- A styling block on a reception robot's waist. It should look as if it props the left front corner of the chest.
- Datum: robot's centre line at the top edge of the hip shell; x to the robot's left, y to the rear, z up.
- Hip shell, outer face: half width 114 and half depth 103 at z 0, 112 and 105 at z −45. It is a rounded rectangle (superellipse, power 3), drawn in about 2° toward the front.
- The chest's lower edge runs at z 1 and overhangs the hip by 6 to 8 mm at the sides and the front, and by 9 to 10 mm round this corner.
- Neighbouring raised covers leave x 70 to 110, in front of y −62.
- No load but a brushing hand. No fixing may show.
- Painted white with the body; 100 a year.

The back must fit a doubly curved corner, and the piece is small. Printing it in PA12 avoids a tool, and paint hides the surface.

I take a layer over the hip shell from 0.15 mm, the glue gap, out to 9 mm, so the block fills the step under the chest. Seen from the front it tapers: 21 mm wide at the top, 12 mm at the bottom, 27 mm high, with the lower corners rounded to 3 mm. The wide end is at the chest, as a prop should have it. The top stops at z 0, 1 mm below the chest's edge, so the two never rub.

The outer flank needs care. Where it runs round the corner it would meet the hip at a sharp angle and thin out to a feather edge, which neither prints nor survives handling. I cut it off at y −70 with a plane leaning 9°, which leaves a blunt edge of 1 mm or a little more. The block is bonded on, so no fixing shows.

The model, in FreeCAD:

```python
"""Left chest rest. Heights count from the floor: the brief's z 0 is WAIST_Z, 1090 up."""

import math
import FreeCAD as App
import Part
from FreeCAD import Vector

DRAFT = 2
LAP_GAP = 0.15
KNEE_Z = 550
WAIST_Z = 1090
BASE_R = 284
HIP = [(525, 173, 116, 2.1, 83, 0), (KNEE_Z, 176, 118, 2.1, 85, 0), (610, 180, 122, 2.1, 87, 0), (665, 180, 126, 2.1, 87, 0), (730, 180, 128, 2.1, 82, 0), (778, 173, 129, 2.3, 52, 0),
       (825, 165, 131, 2.4, 12, 0), (865, 166, 134, 2.4, 0, 0), (900, 157, 131, 2.4, 0, 0), (936, 133, 123, 2.5, 0, 0), (975, 114, 114, 2.7, 0, 0),
       (1005, 112, 109, 2.9, 0, 0), (1045, 112, 105, 3, 0, 0), (WAIST_Z, 114, 103, 3, 0, 0), (1115, 116, 103, 3, 0, 0)]
VALLEY = 12
CHEST_REST = [(84, 1063), (96, 1063), (100, WAIST_Z), (79, WAIST_Z)]
REST_HEEL_Y, REST_HEEL_LEAN = -70, 9  # its outer flank ends in a blunt edge on the hip
FRONT = Vector(0, -1, 0)
LEFT = Vector(1, 0, 0)


def through(rows, count):
    """Rows at even steps, on curves that pass through the given ones and never overshoot them."""
    steps = [math.hypot(b[0] - a[0], max(abs(b[1] - a[1]), abs(b[2] - a[2]))) for a, b in zip(rows, rows[1:])]
    rates = [[(v - u) / h for u, v in zip(a, b)] for a, b, h in zip(rows, rows[1:], steps)]
    slopes = [rates[0], *([2 * p * q / (p + q) if p * q > 0 else 0 for p, q in zip(a, b)] for a, b in zip(rates, rates[1:])), rates[-1]]
    out = []
    for i in range(count):
        s, k = i * sum(steps) / (count - 1), 0
        while k < len(steps) - 1 and s > steps[k]:
            s, k = s - steps[k], k + 1
        t, h = s / steps[k], steps[k]
        out.append([(1 + 2 * t) * (1 - t) ** 2 * a + t * (1 - t) ** 2 * h * p + t * t * (3 - 2 * t) * b + t * t * (t - 1) * h * q
                    for a, b, p, q in zip(rows[k], rows[k + 1], slopes[k], slopes[k + 1])])
    return out


def ring(row, count):
    """Evenly spaced points round one row, from +x through +y; both halves lean in from the parting by the draft."""
    z, wide, deep, full, legs, centre = row
    valley = VALLEY * min(legs / VALLEY, 1)
    reach, fine = math.hypot(wide, valley) - legs, []
    for k in range(301):
        x = wide * math.cos((k / 300) ** 1.5 * math.pi / 2)
        y = deep * max(1 - abs((math.hypot(x, valley) - legs) / reach) ** full, 0) ** (1 / full)
        fine.append((x * (1 - math.tan(math.radians(DRAFT)) * y / wide), y))
    run = [0]
    for a, b in zip(fine, fine[1:]):
        run.append(run[-1] + math.dist(a, b))
    quarter, i = [(wide, 0)], 0
    for k in range(1, count // 4):
        s = run[-1] * k / (count // 4)
        while run[i + 1] <= s:
            i += 1
        quarter.append(tuple(a + (b - a) * (s - run[i]) / (run[i + 1] - run[i]) for a, b in zip(fine[i], fine[i + 1])))
    half = [*quarter, (0, fine[-1][1]), *((-x, y) for x, y in quarter[:0:-1])]
    return [Vector(centre + way * x, way * y, z) for way in (1, -1) for x, y in half]


SKINS = {"hip": (HIP, 34, 80)}
SECTORS = {"front": 3}


def net(skin, by=0):
    """The points of a skin, moved outward by so much; the first and the last row stay level."""
    rows, levels, count = SKINS[skin]
    if not by:
        return [ring(row, count) for row in through(rows, levels)]
    points, out = net(skin), []
    for i, row in enumerate(points):
        below, above = points[max(i - 1, 0)], points[min(i + 1, levels - 1)]
        normals = [(row[(j + 1) % count] - row[j - 1]).cross(above[j] - below[j]).normalize() for j in range(count)]
        if i in (0, levels - 1):
            rise = sum(n.z for n in normals) / count
            rise = rise if abs(rise) > 0.7 else 0
            normals = [Vector(n.x, n.y, 0) * ((1 - n.z * rise) / (1 - n.z ** 2) if not rise else 1) + Vector(0, 0, rise) for n in normals]
        out.append([p + n * by for p, n in zip(row, normals)])
    return out


def sector(row, side):
    """The curve through a little more than half of a row."""
    count = len(row)
    middle = SECTORS[side] * count // 4
    columns = range(middle - count // 4 - 1, middle + count // 4 + 2)
    ways = [(row[(j + 1) % count] - row[(j - 1) % count]) * 0.5 for j in (columns[0], columns[-1])]
    curve = Part.BSplineCurve()
    curve.interpolate(Points=[row[j % count] for j in columns], Parameters=[float(k) for k in range(len(columns))],
                      InitialTangent=ways[0], FinalTangent=ways[1])
    return curve


def skin_layer(skin, side, outer, inner):
    """One side of a skin as a wall between two offsets."""
    wires = []
    for row_a, row_b in zip(net(skin, outer), net(skin, inner)):
        a, b = sector(row_a, side), sector(row_b, side)
        wires.append(Part.Wire([a.toShape(), Part.makeLine(a.EndPoint, b.EndPoint),
                                b.toShape(), Part.makeLine(b.StartPoint, a.StartPoint)]))
    return Part.makeLoft(wires, True, False, False, 8)


layer = skin_layer("hip", "front", 9, LAP_GAP)

corners = [Vector(x, 0, z) for x, z in CHEST_REST]
outline = Part.Face(Part.makePolygon(corners + corners[:1])).extrude(FRONT * BASE_R)
lower = [e for e in outline.Edges if e.Length > BASE_R / 2 and e.CenterOfMass.z < CHEST_REST[0][1] + 1]
outline = outline.makeFillet(3, lower)

# everything in front of the leaning heel
ahead = Part.makeBox(BASE_R, BASE_R, 2 * BASE_R, Vector(0, REST_HEEL_Y - BASE_R, WAIST_Z - BASE_R))
ahead = ahead.rotated(Vector(0, REST_HEEL_Y, WAIST_Z), LEFT, -REST_HEEL_LEAN)

result = layer.common(outline.common(ahead))
Part.show(result)
```
